In a pipe-framed cart three pipes meet at right angles in one point: a 42 mm pipe that runs through, a 42 mm branch and a 32 mm branch. Two shells clamp them. This is the shell inside the angle between the branches.

- Datum: the point where the axes meet. Both branches are cut off 42 mm from it.
- Two M6 screws come through the outer shell, one across each branch, 28 mm from the datum and parallel to the other branch. They are turned from outside; no spanner reaches the inner side.
- The outer shell ends 1 mm short of each branch's middle plane. The two shells must never touch.
- The pipes are not drilled.
- Up to 350 N comes down the 42 mm branch, and the 32 mm branch carries it on in bending.
- Indoors, dry. 800 a year.

A saddle that fits three pipes is doubly curved, and 800 a year carry a press tool. I blank and press it from 2 mm DC01, which forms well, then trim and pierce it.

Its edges also stop 1 mm short of the middle planes, so the screws close on pipe and not on the other shell. Ahead of each pipe's end the socket is pressed in to a flat, 4 mm below the pipe's surface. The screws cross there, clear of the pipes. A ramp behind the flat stops the pipe at 42 mm and takes its end thrust.

The socket grips 20 mm of the 42 mm branch, which mainly pushes, and 38 mm of the 32 mm branch, which bends. The band is 28 mm high in the corner and widens toward both sockets. Along the sockets its rim cut runs 3 mm outside the pipes' skin, 1 mm clear of the sheet's outer face, so that the sheet keeps its 2 mm there. At 1.5 mm the cut would plane a strip up to 4 mm wide along the sockets' long edges down to 1.5 mm, which no press or trim does.

Two millimetres hold only two turns of M6, so square nuts are welded on the flats, and nut and sheet are tapped together.

CAD program (build123d, mm):

```python
"""Inner corner 42x32."""

import functools
import math
from build123d import *

POST, RAIL, BAR = 42, 32, 28  # the system's three pipes
JOINT_T, BAND, SPLIT = 2, 28, 1  # sheet, width of the band, half the gap between a joint's pieces
DIMPLE, RAMP = 4, 6  # the flat that the bolt bears on, and its run-out
BOLT_OFF, SEAT_OFF = 7, 21  # bolt and pipe's end, from the through pipe's skin
SOCKET = {POST: 41, RAIL: 59, BAR: 59}  # socket's mouth, likewise
CLEAR = {3: 3.4, 4: 4.5, 5: 5.5, 6: 6.6, 8: 9, 10: 11}  # clearance holes
SIDES = (-1, 1)
X, Y, Z = Vector(1, 0, 0), Vector(0, 1, 0), Vector(0, 0, 1)


def at(point, z=Z, x=None):
    """A place with its z, and its x if that matters, turned these ways."""
    return Location(Plane(Vector(point), x_dir=x, z_dir=z))


def polar(radius, angle):
    return radius * math.cos(math.radians(angle)), radius * math.sin(math.radians(angle))


def outline(plane, points):
    """A polygon; a third number rounds that corner."""
    with BuildSketch(plane) as sketch:
        with BuildLine():
            Polyline(*[p[:2] for p in points], close=True)
        make_face()
        for p in points:
            if len(p) > 2:
                fillet(sketch.vertices().sort_by_distance((p[0], p[1], 0))[0], p[2])
    return sketch.sketch


@functools.cache
def joint_form(through, branches, grow, outer=False):
    """The shape that a joint's pieces are pressed over: the through pipe along z, sockets along x and y. grow gives the sheet's outside."""
    r = through / 2
    with BuildPart() as form:
        for k, d in enumerate(branches):
            flat, ramp = d / 2 - DIMPLE + grow, r + SEAT_OFF - 0.1 - RAMP - grow * math.tan(math.atan2(DIMPLE, RAMP) / 2)
            end = r + SOCKET[d] + 12
            with BuildPart(mode=Mode.PRIVATE) as socket:
                neck = [(0, d / 2 + grow)] if d <= through else [(0, r - 3 + grow), (r - grow * 0.3, d / 2 + grow)]
                revolve(outline(Plane.XZ, [(0, 0), *neck, (end, d / 2 + grow), (end, 0)]), Axis.X)
                for s in SIDES:  # flats for the bolt; their ramps stop the pipe
                    extrude(outline(Plane.XY, [(0, s * flat), (ramp, s * flat), (ramp + 2 * RAMP, s * (flat + 2 * DIMPLE)), (0, s * (flat + 2 * DIMPLE))]), amount=d, both=True, mode=Mode.SUBTRACT)
            add(socket.part, rotation=(0, 0, 90 * k))
        with BuildSketch():
            if outer:  # an outer corner opens toward its pull
                SlotCenterPoint(polar(r, 45), polar(2 * r, 45), through + 2 * grow)
            else:
                Circle(r + grow)
        extrude(amount=POST, both=True)
    return form.part


first = POST
second = RAIL
outer = False

x, y, bolt = POST / 2 + SOCKET[first], POST / 2 + SOCKET[second], POST / 2 + BOLT_OFF
with BuildPart() as piece:
    add(joint_form(POST, (first, second), JOINT_T, outer))
    add(joint_form(POST, (first, second), 0, outer), mode=Mode.SUBTRACT)
    plan = [(-POST, -POST), (x, -POST), (x, -SPLIT), (-SPLIT, -SPLIT), (-SPLIT, y), (-POST, y)] if outer else [(SPLIT, SPLIT), (x, SPLIT), (x, y), (SPLIT, y)]
    extrude(outline(Plane.XY, plan), amount=POST, both=True, mode=Mode.INTERSECT)
    band, flare, over = (14, 24, 3) if outer else (3, 10, 3)  # over is more than the sheet, so that the rim cut doesn't thin the sockets' edges
    w1, w2 = [d / 2 + over for d in (first, second)]
    rim = [(-2 * POST, w2), (-flare, w2), (-band, BAND / 2), (band, BAND / 2), (flare, w1), (2 * POST, w1)]
    extrude(outline(Plane((0, 0, 0), X - Y, -X - Y), [*rim, *[(u, -z) for u, z in rim[::-1]]]), amount=3 * POST, both=True, mode=Mode.INTERSECT)
    with Locations(at((bolt, 0, 0), Y), at((0, bolt, 0), X)):
        Cylinder((CLEAR[6] if outer else 6) / 2, POST, mode=Mode.SUBTRACT)

result = piece.part
```
